The front ball bearing of a servo motor, 42 mm outside and 12 mm wide, must slide lengthwise in an aluminium housing at up to 110 °C while it carries 500 N across; design the sleeve between the two. Measured from the floor of the housing's 46 H7 bore, the housing grips up to 8.3 mm, inside a boss of 52 mm that is stiffest at the floor; the bearing stands from 3 to 15 mm, and a wave washer, 41.6 outside and 35 inside, pushes on its front face with 75 N and needs 2 mm of height. The shop can't finish a bore after assembly, and it needs 20,000 sleeves a year.

C45 grows with heat much like the bearing, so the sliding fit survives where bare aluminium would open and wear. The sleeve is turned from tube, then ground outside and inside.

Its outside is 46.09 mm, a press fit that still grips when the housing is hot. That press closes the bore by an estimated 0.03 mm, and more near the boss's stiff root. A bore ground to 42.02 would therefore pinch the bearing. It is ground to 42.05 instead, flaring to 42.07 toward the floor, which should leave about 0.02 mm of play where the housing grips, and up to about 0.05 mm toward the open end, where nothing squeezes the sleeve. A gauge must confirm this after pressing.

A lip 1 mm thick with a 35 mm hole seats the wave washer and leaves it 2 mm. A small relief beside the lip lets the grinding wheel run out. Chamfers at both ends ease the sleeve into the housing and the bearing into the sleeve.

The part in build123d (millimetres):

```python
"""Bearing sleeve. Steel liner in which the front bearing slides, at its sizes before pressing in; its lip seats the wave washer"""

from collections import namedtuple
from build123d import *

Bearing = namedtuple("Bearing", "bore outer width inner_ring ball balls at")
FRONT = Bearing(bore=20, outer=42, width=12, inner_ring=27, ball=6.35, balls=9, at=6)  # 6004-2RZ, floating
SLEEVE_PRESS, SLEEVE_PLAY = 0.09, 0.02  # on the diameter; the bearing has this play where the housing grips, once the sleeve is pressed in
SLEEVE_CLOSURE, SLEEVE_FLARE = 0.03, 0.02  # the bore is ground larger by what the press takes from it, which grows toward the boss's root
SLEEVE_D = 46
SLEEVE_FLOOR = 3  # the bore's floor; this, BOSS_END, GRIP_END and the bearing's "at" count from the motor's mounting face, all else from that floor
SLEEVE_LIP = 1
SLEEVE_END = 14
BOSS_END = 12.3
GRIP_END = BOSS_END - 1  # the boss grips the sleeve up to its lead-in
WAVE_ID = 35


def half_section(points):
    """Half of a round piece's section, from (radius, z) corners; a third number rounds that corner."""
    with BuildSketch(Plane.XZ) as section:
        Polygon(*[p[:2] for p in points], align=None)
        for r, z, radius in [p for p in points if len(p) > 2]:
            fillet(section.vertices().sort_by_distance((r, z, 0))[0], radius)
    return section.sketch


SLEEVE_OUTER_R, SLEEVE_SEAT_R = (SLEEVE_D + SLEEVE_PRESS) / 2, (FRONT.outer + SLEEVE_PLAY + SLEEVE_CLOSURE) / 2
SLEEVE_TAPER = [(SLEEVE_SEAT_R, GRIP_END - SLEEVE_FLOOR), (SLEEVE_SEAT_R + SLEEVE_FLARE / 2, SLEEVE_LIP + 1.5)]  # straight once pressed in
SLEEVE_OUTSIDE = [(SLEEVE_OUTER_R - 0.5, SLEEVE_END), (SLEEVE_OUTER_R, SLEEVE_END - 0.5), (SLEEVE_OUTER_R, 1), (SLEEVE_OUTER_R - 0.5, 0)]
SLEEVE_INSIDE = [
    (SLEEVE_SEAT_R + 0.4, SLEEVE_END), (SLEEVE_SEAT_R, SLEEVE_END - 1), *SLEEVE_TAPER, (SLEEVE_SEAT_R + 0.2, SLEEVE_LIP + 0.8),
    (SLEEVE_SEAT_R + 0.2, SLEEVE_LIP), (WAVE_ID / 2, SLEEVE_LIP), (WAVE_ID / 2, 0),
]  # with a grinding relief at the lip

with BuildPart() as sleeve:
    revolve(half_section([*SLEEVE_OUTSIDE, *reversed(SLEEVE_INSIDE)]), Axis.Z)

result = sleeve.part
```
